- Upper shell of a brick-compatible quadcopter: camera housing and battery deck. 20,000 a year.
- Millimetres from the shell joint (z), centre line (x) and rotor centre (y); nose at −y.
- Lower shell: 39.2 wide, y −38.1 to 36.2; side walls notched down to z −1.5 for the side rails, y −21.8 to 17.8.
- Flight board: top at z −2; 1.7 × 6 screws from below at (±7.4, −11.8) and (±14.5, 20.4). Spigots 3.5 across stand in 3.7 holes in it round the screws at (7.4, −11.8) and (−14.5, 20.4), and end 0.2 below its top.
- Camera board 26 × 22 × 1: front at y −28.6, axis at z 12.7, 1.5 W; lens 12.8 across.
- Contact header: 11.4 wide, y −22.6 to −19.2, top at z 10.6; the battery pushes it forward.
- Battery: 30 wide, 19.8 high, with stud rows from y −14 rearward; slides 7.2 forward to y −18.9. Ears 2.8 high, x ±14 to ±15, y 30.4 to 35.4; toes 1.4 high at x ±8.6.
- Latch: 10 wide, rises at the tail.
- Bricks: 8 pitch, studs 4.8 × 1.8, side pin holes 4.9 with barbs springing out 7 deep.

One moulding in PC-ABS does all of this, so the camera, deck and studs keep their places without brackets. Walls are 1.1 mm, drafted from the rim; slides form the hood and the side holes.

The deck lies at 5.4 mm. With the 19.8 mm battery on it, the camera block has to be 25.2 high for the studs to run on at one level. Two hooks at the rear hold the battery's ears, and their lips rise at the back to draw it down.

Each side has five pin holes. They end open after 7.0 mm, because the barbs need room to spring out. The deck is cut away over them, where it would be too thin to fill.

The camera board is pushed up into two slots, whose beads grip it by 0.06 mm. The vents in the block's rear wall can't let its 1.5 W out: the battery, once home, stands only 0.1 to 0.3 mm from them. So each side wall of the block has a vent 3 mm wide and 14 mm high, at y −24 and z 9 to 23; the slides for the side holes reach forward and up to form it. Through the two, 84 mm² in all, air that leaves 30 °C warmer than it came carries off 1.5 W at 0.6 m/s. The rotors, which draw air down at about 5 m/s close by, drive that in flight; the chip's temperature in a hover is still to be measured. Still air is too slow, so the camera's video sender sleeps on the ground. Two angles hang from the roof ahead of the header and take the battery's push, with a 6 mm air way between them. Four bosses press the flight board down and take the screws.

The part in FreeCAD (millimetres):

```python
"""Upper fuselage."""

import math

import FreeCAD as App
import Part
from FreeCAD import Vector

DRAFT = 1
FINE_DRAFT = 0.75  # on brick faces and ribs
SHUT_OFF = 3.5  # where steel shuts on steel
WALL = 1.1
FLOOR = 1.0
PLAY = 0.1
LEAD_IN = 0.3
PITCH = 8
STUD_D, STUD_BORE, STUD_H = 4.8, 3.0, 1.8
HOLE_D = 4.9
COUNTERBORE_D = 6.0
COUNTERBORE_H = 0.8
BEAM_H = 7.8
BEAM_HOLES = 5
RING_D = 7.4
POCKET_W = 5.2
FIRST_HOLE = 10.8
ARM_HOLES = [FIRST_HOLE + k * PITCH for k in range(BEAM_HOLES)]
POST_Y = ARM_HOLES[2]
FOOT_H = 10.8
TRAY_WALL = 1.0
CHANNEL_H = 1.2
BODY_W, NOSE_Y, TAIL_Y, NOSE_R, TAIL_R, BODY_EDGE = 39.2, -38.1, 36.2, 8.5, 3.5, 0.7
SHOULDER_H, DECK_H, BAY_W = 7.0, 5.4, 30.4
BLOCK_W, BLOCK_FRONT, BLOCK_REAR, BLOCK_H, BLOCK_R, BLOCK_EDGE = 30.6, -37.9, -18.7, 25.2, 5, 1.2
STUD_COLUMNS = 4
BLOCK_STUD_Y = -26
BLOCK_STUD_ROWS = 2
LENS_Z, HOOD_W, HOOD_R, HOOD_WALL, HOOD_FLOOR_Y = 12.7, 21.6, 5, 1.8, -39
HOOD_RIM = [(-46.6, 12), (-46.3, 9.4), (-43.4, 6.4), (-41.2, 1.5), (-40.3, -5), (-40, -12)]  # y, height over the lens
RAIL_Y, RAIL_Z, RAIL_L, RAIL_T, RAIL_DROP, RAIL_POCKET, RAIL_TUBE_D = -2, 2.5, 39.2, 3.2, 1.4, 2.2, 6.8
RAIL_HOLES = [RAIL_Y + y - POST_Y for y in ARM_HOLES]
RAIL_DEPTH, BARB_ROOM_L, BARB_ROOM_W, RELIEF_W = BEAM_H - COUNTERBORE_H, 1.2, 4.8, 3
RAIL_PAD_Y, PAD_H, SEAM_W = -9, 0.25, 0.3
KEEPER_TOE_Y, KEEPER_TOP_Y, KEEPER_END_Y, KEEPER_H, KEEPER_T = 24.8, 27.6, 33.4, 5.2, 2.2
LIP_Y, LIP_END_Y, LIP_H, LIP_REACH, LIP_RAMP_L, LIP_RAMP_H = 30.2, 32.8, 3.0, 1.0, 1.3, 0.8
BLOCK_VENT_W, BLOCK_VENT_PITCH, BLOCK_VENTS, AIR_WAY_W = 2.8, 4, 3, 6
SIDE_VENT_Y, SIDE_VENT_Z, SIDE_VENT_W, SIDE_VENT_H = -24, 16, 3, 14  # y and z of its middle
SCREWS = [(s * x, y) for x, y in ((7.4, -11.8), (14.5, 20.4)) for s in (1, -1)]
KEY_H = 1.5
SPIGOTS = [SCREWS[0], SCREWS[-1]]
SPIGOT_BOSS_D = 5
SCREW_D = 1.7
SCREW_L = 6
PILOT_D = 1.4
BOSS_D = 3.6
BOARD_T = 1.0
BOARD_LIFT = 4.9
HEADER_Y = -20.9
HEADER_T = 3.4
HEADER_H = 12.6
HEADER_WAY_W = 12.8
HEADER_BACKING = 2.5
CONTACT_L = 4.8
LENS_D = 12.8
CAMERA_Y = -28.6
CAMERA_H = 22
CAMERA_RIB_X = 11.4
CAMERA_RIB_T = 1.2
CAMERA_RIB_H = 6.2
CAMERA_BEAD_X = 12.2
CAMERA_BEAD_W = 0.6
CAMERA_GRIP = 0.06
PACK_WALL = 0.9
TOE_X = 8.6
TOE_W = 2.2
TOE_H = 1.4
LATCH_W = 10
LATCH_T = 2.4
LATCH_PLAY = 0.4
BEAM_Z = FOOT_H + TRAY_WALL + CHANNEL_H
BELLY_Z = BEAM_Z + BEAM_H
UPPER_Z = BELLY_Z + BEAM_H + PLAY
BOARD_Z = BELLY_Z + BOARD_LIFT
HEADER_TOP = BOARD_Z + BOARD_T + HEADER_H - UPPER_Z
TUBE_END = BODY_W / 2 - RAIL_DEPTH
SIDES = (1, -1)


def up(z, x=0):
    return App.Placement(Vector(x, 0, z), App.Rotation())


def down(z):
    """A plane that looks down and keeps y."""
    return App.Placement(Vector(0, 0, z), App.Rotation(Vector(0, 1, 0), 180))


def forward(y, z=0):
    """A plane that looks toward the nose."""
    return App.Placement(Vector(0, y, z), App.Rotation(Vector(1, 0, 0), 90))


def rearward(y, z=0):
    return App.Placement(Vector(0, y, z), App.Rotation(Vector(0, 1, 1), 180))


def mirrored(shape):
    return shape.mirror(Vector(0, 0, 0), Vector(1, 0, 0))


def drawn_out(plane, section, height, taper=0):
    """A solid along the plane's normal; section(inset) gives its outline, drawn in by the inset."""
    if taper:
        end = section(height * math.tan(math.radians(taper)))
        end.translate(Vector(0, 0, height))
        solid = Part.makeLoft([section(0), end], True, True)
    else:
        solid = Part.Face(section(0)).extrude(Vector(0, 0, height))
    return solid.transformed(plane.toMatrix())


def outline(plane, width, front, rear, height, taper=0, front_r=0, rear_r=0):
    """A rectangular block about the centre line, with a radius at each end."""
    def section(inset):
        x, low, high = width / 2 - inset, front + inset, rear - inset
        r0 = front_r - inset if front_r else 0
        r1 = rear_r - inset if rear_r else 0
        corners = [(x - r0, low + r0, r0), (x - r1, high - r1, r1), (r1 - x, high - r1, r1), (r0 - x, low + r0, r0)]
        edges, last = [], Vector(r0 - x, low, 0)
        for k, (cx, cy, r) in enumerate(corners):
            angles = [math.radians(90 * k + a) for a in (-90, -45, 0)]
            start, middle, end = [Vector(cx + r * math.cos(a), cy + r * math.sin(a), 0) for a in angles]
            edges.append(Part.LineSegment(last, start).toShape())
            if r:
                edges.append(Part.Arc(start, middle, end).toShape())
            last = end
        return Part.Wire(edges)

    return drawn_out(plane, section, height, taper)


def pair(plane, inner, outer, front, rear, height, taper=0):
    """A rectangular block on each side of the centre line."""
    return Part.makeCompound([
        outline(plane * up(0, s * (inner + outer) / 2), outer - inner, front, rear, height, taper) for s in SIDES])


def discs(plane, d, places, height, taper=0):
    solids = []
    for x, y in places:
        if taper:
            end_r = d / 2 - height * math.tan(math.radians(taper))
            solids.append(Part.makeCone(d / 2, end_r, height, Vector(x, y, 0)))
        else:
            solids.append(Part.makeCylinder(d / 2, height, Vector(x, y, 0)))
    return Part.makeCompound(solids).transformed(plane.toMatrix())


def pocket(plane, first, last, depth, taper):
    """The waisted pocket between the rings of two holes."""
    middle, half = (first + last) / 2, (last - first) / 2

    def section(inset):
        side, ring, r = POCKET_W / 2 - inset, RING_D / 2 + inset, 0.25 - inset
        # centre of a corner's radius, from the middle of the ring
        cx = side - r
        cy = math.sqrt((ring + r) ** 2 - cx ** 2)
        share = ring / (ring + r)
        bisector = Vector(1 - cx / (ring + r), -cy / (ring + r), 0)
        bisector.normalize()
        tx, ty = cx * share, half - cy * share
        mx, my = cx + r * bisector.x, half - cy - r * bisector.y
        sy = half - cy
        edges = []
        for k in (1, -1):
            def at(x, y):
                return Vector(k * x, middle + k * y, 0)

            edges += [
                Part.Arc(at(-tx, -ty), at(0, ring - half), at(tx, -ty)).toShape(),
                Part.Arc(at(tx, -ty), at(mx, -my), at(side, -sy)).toShape(),
                Part.LineSegment(at(side, -sy), at(side, sy)).toShape(),
                Part.Arc(at(side, sy), at(mx, my), at(tx, ty)).toShape(),
            ]
        return Part.Wire(edges)

    return drawn_out(plane, section, depth, taper)


def studs(top, y, rows):
    """Hollow studs on the brick grid; their roots reach into the wall below."""
    root = PACK_WALL * 0.8
    stud = Part.makeCylinder(STUD_D / 2, STUD_H + root, Vector(0, 0, -root))
    stud = stud.cut(Part.makeCylinder(STUD_BORE / 2, STUD_H))
    return Part.makeCompound([
        stud.translated(Vector((i - (STUD_COLUMNS - 1) / 2) * PITCH, y + (j - (rows - 1) / 2) * PITCH, top))
        for i in range(STUD_COLUMNS) for j in range(rows)])


def pilot(d, depth):
    """The cored hole for a tapping screw, with its lead-in."""
    hole = Part.makeCone(d / 2, d / 2 - depth * math.tan(math.radians(FINE_DRAFT)), depth)
    return hole.fuse(Part.makeCone(SCREW_D / 2 + PLAY / 2, d / 2 - PLAY / 2, LEAD_IN))


def across(points, first, last):
    """An outline in y and z, drawn out along x from first to last."""
    corners = [Vector(first, y, z) for y, z in points]
    return Part.Face(Part.makePolygon(corners + corners[:1])).extrude(Vector(last - first, 0, 0))


def funnel(y, z, width, depth, reach):
    """The lead-in at the mouth of a board's slot; depth is negative if the slot opens upward."""
    mouth, throat = width / 2 + LEAD_IN + PLAY, width / 2
    return across([(y - mouth, z), (y + mouth, z), (y + throat, z + depth), (y - throat, z + depth)], -reach, reach)


def body_plan(height, inset=0):
    return outline(up(0), BODY_W - 2 * inset, NOSE_Y + inset, TAIL_Y - inset, height, DRAFT, NOSE_R - inset, TAIL_R - inset)


def block_plan(height, inset=0):
    return outline(up(0), BLOCK_W - 2 * inset, BLOCK_FRONT + inset, BLOCK_REAR - inset, height, DRAFT, BLOCK_R - inset)


def hood():
    """The lens hood, with a visor at its top."""
    half, root, beyond = HOOD_W / 2, BLOCK_FRONT + WALL, HOOD_RIM[0][0] - WALL
    rim = [Vector(-HOOD_W, y, LENS_Z + z) for y, z in HOOD_RIM]
    visor = outline(forward(root, LENS_Z), HOOD_W, -half, half, root - beyond, 1.5, HOOD_R, HOOD_R)
    mouth, corner = half - HOOD_WALL + LEAD_IN, HOOD_R - HOOD_WALL
    visor = visor.cut(outline(rearward(beyond, LENS_Z), 2 * mouth, -mouth, mouth, HOOD_FLOOR_Y - beyond, 3, corner, corner))
    curve = Part.BSplineCurve()
    curve.interpolate(rim)
    front = Part.makePolygon([
        rim[-1], Vector(-HOOD_W, beyond - WALL, rim[-1].z), Vector(-HOOD_W, beyond - WALL, rim[0].z), rim[0]])
    profile = Part.Wire([curve.toShape()] + front.Edges)
    visor = visor.cut(Part.Face(profile).extrude(Vector(2 * HOOD_W, 0, 0)))
    # the rim is the only face with an opening in it
    rim_face = [f for f in visor.Faces if len(f.Wires) == 2][0]
    return visor.makeFillet(0.5, rim_face.Edges)


def rail_voids():
    """Five pin holes of one side rail, along -z from its face. They end open inside the shell, where a pin's barbs spring out."""
    places = [(0, y) for y in RAIL_HOLES]
    voids = [discs(down(0), COUNTERBORE_D, places, COUNTERBORE_H, SHUT_OFF)]
    for first, last in zip(RAIL_HOLES, RAIL_HOLES[1:]):
        voids.append(pocket(down(0), first, last, RAIL_POCKET, FINE_DRAFT))
    return discs(down(0), HOLE_D, places, RAIL_DEPTH + LEAD_IN).multiFuse(voids)


def tube(y):
    """A pin hole's wall inside the shell: round below, and spreading up into the deck."""
    x, r, top = TUBE_END - PLAY, RAIL_TUBE_D / 2, DECK_H - WALL / 2
    left, right = Vector(x, y - r, RAIL_Z), Vector(x, y + r, RAIL_Z)
    arc = Part.Arc(left, Vector(x, y, RAIL_Z - r), right).toShape()
    sides = Part.makePolygon([right, Vector(x, y + r + PLAY, top), Vector(x, y - r - PLAY, top), left])
    section = Part.Face(Part.Wire([arc] + sides.Edges))
    return section.extrude(Vector(BODY_W / 2 - RAIL_T - TUBE_END + LEAD_IN + PLAY, 0, 0))


def lip_profile(overrun=0):
    """A keeper's lip from the side: its underside rises at the rear, and draws the battery's ear down."""
    low, top = DECK_H + LIP_H, DECK_H + KEEPER_H
    return [(LIP_Y - overrun, low), (LIP_END_Y - LIP_RAMP_L, low), (LIP_END_Y + overrun, low + LIP_RAMP_H * (1 + overrun / LIP_RAMP_L)),
            (LIP_END_Y + overrun, top), (LIP_Y - overrun, top)]


def keeper():
    """The left one of the two hooks that hold the battery's ears."""
    top, side = DECK_H + KEEPER_H, BAY_W / 2
    hook = across([(KEEPER_TOE_Y, SHOULDER_H), (KEEPER_END_Y + PLAY, SHOULDER_H), (KEEPER_END_Y, top), (KEEPER_TOP_Y, top)],
                  side, side + KEEPER_T)
    hook = hook.makeFillet(0.5, [
        e for e in hook.Edges
        if abs(e.CenterOfMass.z - top) < 0.01 and abs(e.CenterOfMass.x - side - KEEPER_T / 2) < 0.01])
    hook = hook.common(pair(up(SHOULDER_H), side - WALL, side + KEEPER_T, 0, TAIL_Y, top - SHOULDER_H, 8))
    return hook.fuse(across(lip_profile(), side - LIP_REACH, side)).removeSplitter()


def lens_opening():
    opening = discs(rearward(HOOD_FLOOR_Y, LENS_Z), LENS_D + 2 * PLAY, [(0, 0)], BLOCK_FRONT + 2 * WALL - HOOD_FLOOR_Y)
    return opening.fuse(discs(rearward(HOOD_FLOOR_Y, LENS_Z), LENS_D + 2 * (PLAY + LEAD_IN), [(0, 0)], LEAD_IN + PLAY, 45))


def deck_openings():
    """Ways for the contact header, the battery's toes and the latch, room for the pins' barbs, vents and the windows under the keepers"""
    ceiling, inside = DECK_H - WALL, BLOCK_REAR - 2 * WALL
    windows = pair(up(ceiling), BAY_W / 2 - LIP_REACH - LEAD_IN - PLAY, BAY_W / 2 + LEAD_IN + PLAY / 2, LIP_Y - LEAD_IN - PLAY, LIP_END_Y + LEAD_IN + PLAY,
                   WALL + LIP_H + LIP_RAMP_H + LEAD_IN, SHUT_OFF)
    windows = windows.cut(across(lip_profile(WALL), -BODY_W / 2, BODY_W / 2))
    openings = [outline(up(ceiling), HEADER_WAY_W, inside, HEADER_Y + HEADER_T / 2 + CONTACT_L + LEAD_IN, HEADER_TOP + LEAD_IN - ceiling, SHUT_OFF)]
    for k in range(BLOCK_VENTS):  # vents; the battery, once home, leaves a gap of only 0.1 to 0.3 along them
        x = (k - (BLOCK_VENTS - 1) / 2) * BLOCK_VENT_PITCH
        openings.append(outline(up(HEADER_TOP, x), BLOCK_VENT_W, inside, BLOCK_REAR + WALL, BLOCK_H - 2 * WALL - HEADER_TOP, SHUT_OFF))
    openings.append(pair(up(ceiling), TOE_X - TOE_W / 2 - 0.4, TOE_X + TOE_W / 2 + 0.4, inside, BLOCK_REAR + LEAD_IN, WALL + TOE_H + 2 * PLAY, SHUT_OFF))
    for y in RAIL_HOLES:
        openings.append(pair(up(ceiling), TUBE_END - BARB_ROOM_L, TUBE_END, y - BARB_ROOM_W / 2, y + BARB_ROOM_W / 2, WALL + 2 * PLAY, DRAFT))
    openings.append(outline(up(0), LATCH_W + 3 * LATCH_PLAY, TAIL_Y - LATCH_T - 0.5, TAIL_Y + WALL, DECK_H, SHUT_OFF))
    return windows.multiFuse(openings)


def deck_reliefs():
    """Under the battery the deck is open over each pin hole, where it would be too thin to fill"""
    return Part.makeCompound([
        pair(down(DECK_H), TUBE_END - LEAD_IN, BAY_W / 2 - LEAD_IN, max(y - RELIEF_W / 2, BLOCK_REAR), y + RELIEF_W / 2, WALL, DRAFT)
        for y in RAIL_HOLES])


def header_backing():
    """Two angles from the camera block's roof stand ahead of the contact header, and take the push of the battery; air passes between them"""
    roof, low, face = BLOCK_H - WALL, HEADER_TOP - HEADER_BACKING, HEADER_Y - HEADER_T / 2 - 2 * PLAY
    angles = pair(down(roof), AIR_WAY_W / 2, HEADER_WAY_W / 2 + WALL + PLAY, face - WALL - PLAY, BLOCK_REAR - WALL + LEAD_IN, roof - low, FINE_DRAFT)
    return angles.cut(outline(up(low), HEADER_WAY_W, face, BLOCK_REAR, roof - low, FINE_DRAFT))


def camera_slots():
    """A slot in each side of the camera block. Beads in it grip the camera's board, which stops at the slot's end"""
    roof, middle, wall = BLOCK_H - WALL, CAMERA_Y + BOARD_T / 2, BLOCK_W / 2 - WALL + LEAD_IN
    mouth, end, half = roof - CAMERA_RIB_H, LENS_Z + CAMERA_H / 2, BOARD_T / 2 + 2 * PLAY
    slots = pair(down(roof), CAMERA_RIB_X, wall, middle - half - CAMERA_RIB_T, middle + half + CAMERA_RIB_T, CAMERA_RIB_H, FINE_DRAFT)
    slots = slots.cut(outline(up(mouth), 2 * BLOCK_W, middle - half, middle + half, end - mouth, FINE_DRAFT))
    slots = slots.fuse(pair(up(mouth), CAMERA_BEAD_X - CAMERA_BEAD_W / 2, CAMERA_BEAD_X + CAMERA_BEAD_W / 2, middle - half, middle + half, end - mouth))
    slots = slots.cut(outline(up(mouth), BLOCK_W, CAMERA_Y + CAMERA_GRIP / 2, CAMERA_Y + BOARD_T - CAMERA_GRIP / 2, end - mouth))
    slots = slots.cut(funnel(middle, mouth, BOARD_T - CAMERA_GRIP, KEY_H, BLOCK_W))
    return slots.removeSplitter()


def side_vents():
    """A vent in each side wall of the camera block lets the camera's warm air out, as the battery all but shuts those in the rear wall"""
    depth, w, h = 2 * WALL, SIDE_VENT_W / 2, SIDE_VENT_H / 2
    inset = depth * math.tan(math.radians(DRAFT))
    vents = []
    for s in SIDES:
        vent = Part.makeWedge(-w, 0, -h, inset - h, inset - w, w, depth, h, h - inset, w - inset)
        wall = App.Placement(Vector(s * BLOCK_W / 2, SIDE_VENT_Y, SIDE_VENT_Z), App.Rotation(Vector(0, 0, 1), s * 90))
        vents.append(vent.transformed(wall.toMatrix()))
    return vents


def shoulder_rooms():
    """The shoulders are hollow ahead of the side rails and behind them."""
    ahead = outline(up(0), 2 * BODY_W, 2 * NOSE_Y, RAIL_Y - RAIL_L / 2 - WALL / 2, SHOULDER_H, DRAFT)
    behind = pair(up(0), BAY_W / 2 + WALL + 2 * PLAY, BODY_W, RAIL_Y + RAIL_L / 2 + WALL / 2, 2 * TAIL_Y, SHOULDER_H, DRAFT)
    return body_plan(SHOULDER_H - WALL, WALL).common(Part.makeCompound([ahead] + behind.Solids))


side, ceiling, roof = BODY_W / 2, DECK_H - WALL, BLOCK_H - WALL
rail_front, rail_rear = RAIL_Y - RAIL_L / 2, RAIL_Y + RAIL_L / 2

block = block_plan(BLOCK_H)
block = block.makeFillet(BLOCK_EDGE, [
    e for e in block.Edges if e.CenterOfMass.z > BLOCK_H - 0.01 and e.CenterOfMass.y < BLOCK_REAR - 1])

tubes = [tube(y) for y in RAIL_HOLES]
tubes = Part.makeCompound(tubes + [mirrored(t) for t in tubes])
tubes = tubes.cut(outline(up(ceiling), 2 * TUBE_END, NOSE_Y, TAIL_Y, WALL, DRAFT))
tubes = tubes.cut(outline(down(ceiling), 2 * TUBE_END, NOSE_Y, TAIL_Y, BEAM_H, -DRAFT))

shell = body_plan(SHOULDER_H)
shell = shell.makeFillet(BODY_EDGE, [e for e in shell.Edges if e.CenterOfMass.z > SHOULDER_H - 0.01])
shell = shell.cut(outline(up(DECK_H), BAY_W, BLOCK_REAR - WALL, TAIL_Y + WALL, SHOULDER_H))
shell = shell.fuse(block).fuse(hood()).fuse(studs(BLOCK_H, BLOCK_STUD_Y, BLOCK_STUD_ROWS))
for front, rear in ((RAIL_PAD_Y, rail_rear), (KEEPER_TOE_Y + LEAD_IN, KEEPER_END_Y)):
    shell = shell.fuse(pair(up(SHOULDER_H - BODY_EDGE), BAY_W / 2 + LEAD_IN, side - LEAD_IN, front, rear, BODY_EDGE + PAD_H))
hook = keeper()
shell = shell.fuse(hook).fuse(mirrored(hook)).removeSplitter()
shell = shell.cut(body_plan(ceiling, WALL))
shell = shell.cut(shoulder_rooms())
shell = shell.cut(block_plan(roof, WALL)).removeSplitter()

# side rails, each with five pin holes
shell = shell.fuse(pair(down(0), side - RAIL_T + LEAD_IN, side, rail_front, rail_rear, RAIL_DROP - PLAY, SHUT_OFF))
shell = shell.fuse(pair(down(ceiling), side - RAIL_T, side - LEAD_IN, rail_front - PLAY, rail_rear + PLAY, ceiling, DRAFT))
shell = shell.fuse(pair(down(0), side - RAIL_T + PLAY, side - WALL - LEAD_IN, rail_front + PLAY, rail_rear - PLAY, RAIL_DROP - PLAY, SHUT_OFF))
# a column in each rear corner of the camera block stands over the first pin hole's wall
shell = shell.fuse(pair(down(roof), TUBE_END - LEAD_IN - PLAY, BLOCK_W / 2 - WALL + LEAD_IN, rail_front - LEAD_IN, BLOCK_REAR - WALL + LEAD_IN, roof - ceiling, FINE_DRAFT))
shell = shell.fuse(tubes).removeSplitter()
voids = rail_voids()
for s in SIDES:
    place = App.Placement(Vector(s * side, 0, RAIL_Z), App.Rotation(Vector(0, 1, 0), s * 90))
    shell = shell.cut(voids.transformed(place.toMatrix()))
shell = shell.cut(pair(up(0), side - SEAM_W, side + WALL, rail_rear, rail_rear + SEAM_W, BLOCK_H))
shell = shell.cut(outline(up(SHOULDER_H - SEAM_W), BODY_W, rail_rear, rail_rear + SEAM_W, WALL))
shell = shell.cut(lens_opening())
for vent in side_vents():
    shell = shell.cut(vent)
shell = shell.fuse(camera_slots())

# screw bosses press the flight board down
boss_end = BOARD_Z + BOARD_T - UPPER_Z
bosses = Part.makeCompound([
    discs(up(boss_end), SPIGOT_BOSS_D if place in SPIGOTS else BOSS_D, [place], SHOULDER_H - WALL - boss_end, -FINE_DRAFT)
    for place in SCREWS])
bosses = bosses.cut(outline(up(ceiling), BAY_W + WALL, NOSE_Y, TAIL_Y, SHOULDER_H))
shell = shell.fuse(bosses).removeSplitter()
hole = pilot(PILOT_D, SCREW_L - FLOOR)
for x, y in SCREWS:
    shell = shell.cut(hole.translated(Vector(x, y, boss_end)))
shell = shell.fuse(header_backing()).removeSplitter()
shell = shell.cut(deck_openings())
shell = shell.cut(deck_reliefs())

result = shell.removeSplitter()
Part.show(result)
```
